- Closes one curved end of a flat electronics body on a spraying aircraft, against rain, dust and spray mist. It carries no load.
- It stands between two level plates, each 2 mm thick and 72 mm apart. Datum: the plates' centre of curvature and the middle line of the end.
- Both plates have slots 12.4 x 1.6 mm, centred on a radius of 383.2 mm, at 6 degrees either side of the middle.
- Two pillars stand behind it at 12 degrees either side; their outer faces touch a radius of 382.7 mm.
- Arm roots begin 134 mm either side of the middle line. Sealant closes what gap remains.
- A hood lies flat on the upper plate, so nothing may stand above it.
- 80 a year.

With no load to carry, the wall only has to keep its curve and stay where it is put. I use 1 mm of 5052, which rolls easily and resists the wet. It is laser-cut flat and rolled to an outer radius of 383.7 mm, so its inner face lies against both pillars.

Two tabs on each edge find the slots, which saves screws. They stand out 1.8 mm, so they end below the far face of a 2 mm plate and the hood lies flat. Their corners are cut back by 1.2 mm, because the upper plate has to find all its slots at once. The 0.6 mm of play across the slot takes up errors in the rolled curve.

The wall spans 40 degrees, about 267 mm along the arc. That leaves some 4 mm to each arm root, which sealant can bridge.

CAD program (CadQuery, mm):

```python
"""Nose wall. Rolled; it starts at the origin and curls up about a line along y."""

import math
import cadquery as cq

ROOT_R = 368
BODY_H = 72
FACET_HALF, EDGE_OVER, NOSE_Y = 60, 4, 376
WALL_T = 1
WALL_INSET = 5
NOSE_WALL_ANGLE = 40
TAB_W = 12
TAB_H = 1.8
TAB_LEAD = 1.2
SIDES = (-1, 1)


def polar(r, angle):
    return cq.Vector(r * math.cos(math.radians(angle)), r * math.sin(math.radians(angle)), 0)


CORNER_C = polar(ROOT_R + EDGE_OVER, 60) + polar(FACET_HALF, 150)
NOSE_R = (CORNER_C.x ** 2 + (NOSE_Y - CORNER_C.y) ** 2) / (2 * (NOSE_Y - CORNER_C.y))
NOSE_TAB_ANGLE = 6

radius = NOSE_R - WALL_INSET
tab = math.degrees(TAB_W / radius)


def arc(start, angle, height):
    return (
        cq.Workplane("YZ")
        .center(0, WALL_T / 2)
        .rect(height, WALL_T)
        .revolve(angle, (0, radius - WALL_T / 2), (-1, radius - WALL_T / 2))
        .rotate((0, 0, radius), (0, -1, radius), start)
    )


part = arc(0, NOSE_WALL_ANGLE, BODY_H)
for s in SIDES:
    part = part.union(arc(NOSE_WALL_ANGLE / 2 + s * NOSE_TAB_ANGLE - tab / 2, tab, BODY_H + 2 * TAB_H))

result = (
    part.edges("%LINE")
    .filter(lambda edge: abs(edge.Center().y) > BODY_H / 2 + TAB_LEAD)
    .chamfer(TAB_LEAD)
)
```
